- A bumper for two opposite shoulders of a pool robot's dome. It hides a dome screw and lets trapped air out.
- Datum: the dome's centre, with z = 0 at its flat top. Sections, as half length x half width: 64 x 161 mm at z 0, 91 x 170 at -2, 108 x 175.5 at -5, 120 x 179.5 at -10. The corners are well rounded.
- Screw well: mouth about 12 mm across, at (72, -154).
- Air hole: 5 mm, at (62, -146). The dome's inside is under suction, so little water may enter here.
- Fixing holes: 5 mm, at (40, -160), (44, -131) and (93, -126), through a 2.7 mm wall.
- Knocks against pool walls; chlorine and sun.
- Must come off by hand to reach the screw.
- 16,000 a year.

A soft cover that pulls off by hand suggests rubber with its fasteners moulded on. EPDM stands sun and chlorine, and it is flexible enough for barbed pegs to strip out of a compression mould.

The underside follows the dome. Three pegs with 4.9 mm necks fill the 5 mm holes, and barbs 6.4 mm across snap in behind the wall. They taper to a lead-in, so a thumb pushes them home.

The four-cornered outline covers the screw well and all the holes. Five rounded ribs at 16 mm pitch, slanted by 11 degrees, rise 3 mm from their valleys and give under a knock. Nowhere does the pad stand more than 7 mm above the dome.

Air leaves through a 3.5 mm hole over the dome's 5 mm one. The smaller hole sets the leak: under 10 mm² of unfiltered inflow.

The model, in build123d:

```python
"""Mirrored pad. Here the dome's flat top lies at z = 284, not at z = 0."""

import functools
import math
from build123d import *

DOME_Z = 205
DOME = [(DOME_Z, 187, 183, 24, 32), (214, 182, 182.8, 24, 30), (226, 173, 182.5, 24, 27), (231, 168, 182.4, 24, 46),
        (247, 152, 181.9, 24, 32), (252, 147, 181.7, 24, 52), (266, 132, 181.3, 24, 54), (274, 120, 179.5, 23, 57),
        (279, 108, 175.5, 20, 57), (282, 91, 170, 15, 52), (284, 64, 161, 8, 40)]
CROWN_Z = 289
PAD = [(19, 175, 1), (30, 119, 12), (107, 112, 1), (96, 169, 34)]
VENT = (62, 146)
PEGS = [(40, 160), (44, 131), (93, 126)]
PAD_RIBS, PAD_PITCH, PAD_SLANT = 5, 16, 11
BOTH = (1, -1)
CUT, KEEP = Mode.SUBTRACT, Mode.INTERSECT


def sin(degrees):
    return math.sin(math.radians(degrees))


def cos(degrees):
    return math.cos(math.radians(degrees))


def tan(degrees):
    return math.tan(math.radians(degrees))


def four(x, y):
    return [(i * x, j * y) for i in BOTH for j in BOTH]


def pin(d, root, tip, draft=0.6):
    """A round boss or core pin along z, d across at its root and narrowing toward its tip."""
    way, length = Plane((0, 0, root), z_dir=(0, 0, tip - root)), abs(tip - root)
    return Solid.make_cone(d / 2, d / 2 - length * tan(draft), length, way) if draft else Solid.make_cylinder(d / 2, length, way)


def rounded(corners, z=0, inset=0):
    """A closed outline through corners (x, y, radius), counter-clockwise, drawn in by inset."""
    points, ends = [Vector(c[0], c[1], z) for c in corners], []
    for k, point in enumerate(points):
        back, on = (points[k - 1] - point).normalized(), (points[(k + 1) % len(points)] - point).normalized()
        half, middle, convex = back.get_angle(on) / 2, (back + on).normalized(), math.copysign(1, on.cross(back).Z)
        point += middle * (convex * inset / sin(half))
        r = max(corners[k][2] - convex * inset, 0.4) if len(corners[k]) > 2 and corners[k][2] else 0
        ends.append((point + back * (r / tan(half)), point + middle * (r / sin(half) - r), point + on * (r / tan(half)), r))
    edges = []
    for (a, b, c, r), following in zip(ends, ends[1:] + ends[:1]):
        edges += [*([Edge.make_three_point_arc(a, b, c)] if r else []), Edge.make_line(c, following[0])]
    return Wire(edges)


def prism(corners, root, tip, draft=0.6, inset=0):
    """An outline drawn along z, narrowing from root to tip."""
    return Solid.make_loft([rounded(corners, root, inset), rounded(corners, tip, inset + abs(tip - root) * tan(draft))], ruled=True)


def plan(z, length, width, bow, r):
    """The body seen from above: straight sides, bowed ends and round corners."""
    big = (width ** 2 + bow ** 2) / (2 * bow)
    slant = math.degrees(math.asin((width - r) / (big - r)))
    x, y = length - big + (big - r) * cos(slant), width - r
    corner = [(x + r * cos(a), y + r * sin(a)) for a in (slant, slant / 2 + 45, 90)]
    edges = []
    for s in BOTH:
        left, right = [[(s * u, s * t * v, z) for u, v in corner] for t in BOTH]
        edges += [Edge.make_three_point_arc(*right[::-1]), Edge.make_three_point_arc(right[0], (s * length, 0, z), left[0]),
                  Edge.make_three_point_arc(*left), Edge.make_line(left[2], (-left[2][0], left[2][1], z))]
    return Wire(edges)


def even(rows, count):
    """Rows at even steps, on curves that pass through the given ones and never overshoot them."""
    steps = [math.hypot(b[0] - a[0], b[1] - a[1]) for a, b in zip(rows, rows[1:])]
    rates = [[(v - u) / h for u, v in zip(a, b)] for a, b, h in zip(rows, rows[1:], steps)]
    slopes = [rates[0], *([2 * p * q / (p + q) if p * q > 0 else 0 for p, q in zip(a, b)] for a, b in zip(rates, rates[1:])), rates[-1]]
    out = []
    for i in range(count):
        s, k = i * sum(steps) / (count - 1), 0
        while k < len(steps) - 1 and s > steps[k]:
            s, k = s - steps[k], k + 1
        t, h = s / steps[k], steps[k]
        out.append([(1 + 2 * t) * (1 - t) ** 2 * a + t * (1 - t) ** 2 * h * p + t * t * (3 - 2 * t) * b + t * t * (t - 1) * h * q
                    for a, b, p, q in zip(rows[k], rows[k + 1], slopes[k], slopes[k + 1])])
    return out


def turned(profile):
    """A solid of revolution about z from its half section (r, z)."""
    return Solid.revolve(Face(Wire.make_polygon([(r, 0, z) for r, z in profile])), 360, Axis.Z)


@functools.cache
def dome_body(inset=0):
    """The dome as a solid; with inset, the room under it. The corner radius steps twice, which gives the terraces."""
    return Solid.make_loft([plan(z - inset, length - inset, width - inset, bow, r - inset) for z, length, width, bow, r in even(DOME, 30)])


def dome_height(x, y, inset=0):
    return max(point.Z for point, _ in dome_body(inset).find_intersection_points(Axis((x, y, 0), (0, 0, 1))))


DOME_T = 2.7


@functools.cache
def make_pad():
    """A ribbed rubber bumper over a dome screw; the air under the dome leaves through its small hole."""
    first, low = 33, 250
    with BuildPart() as pad:
        with BuildSketch(Plane.XZ.offset(-100)):
            with BuildLine():
                valleys = [(first + k * PAD_PITCH, dome_height(first + k * PAD_PITCH - 40 * tan(PAD_SLANT), 140) + 3) for k in range(PAD_RIBS + 1)]
                for a, b in zip(valleys, valleys[1:]):
                    SagittaArc(a, b, 3)
                Polyline(valleys[-1], (123, valleys[-1][1] - 3), (123, low), (21, low), (21, valleys[0][1]), valleys[0])
            make_face()
        extrude(amount=90, dir=(-sin(PAD_SLANT), cos(PAD_SLANT), 0))
        add(prism([(x, y, r) for x, y, r in PAD], low + 5, CROWN_Z + 5, 1), mode=KEEP)
        with Locations((0, 0, 7)):
            add(dome_body(), mode=KEEP)
        add([dome_body(), Pos(*VENT) * pin(3.5, CROWN_Z + 5, low, 0)], mode=CUT)
        for x, y in PEGS:                                       # barbed pegs
            top, under = dome_height(x, y), min(dome_height(x + i, y + j, DOME_T) for i, j in four(2.2, 2.2))
            with Locations((x, y)):
                add(turned([(0, top + 1.5), (2.45, top + 1.5), (2.45, under), (3.2, under), (3.2, under - 0.6), (1.8, under - 4), (0, under - 4)]))
    return pad.part


@functools.cache
def make_mirrored_pad():
    with BuildPart() as pad:
        add(mirror(make_pad(), Plane.XZ, mode=Mode.PRIVATE))
    return pad.part


result = make_mirrored_pad()
```
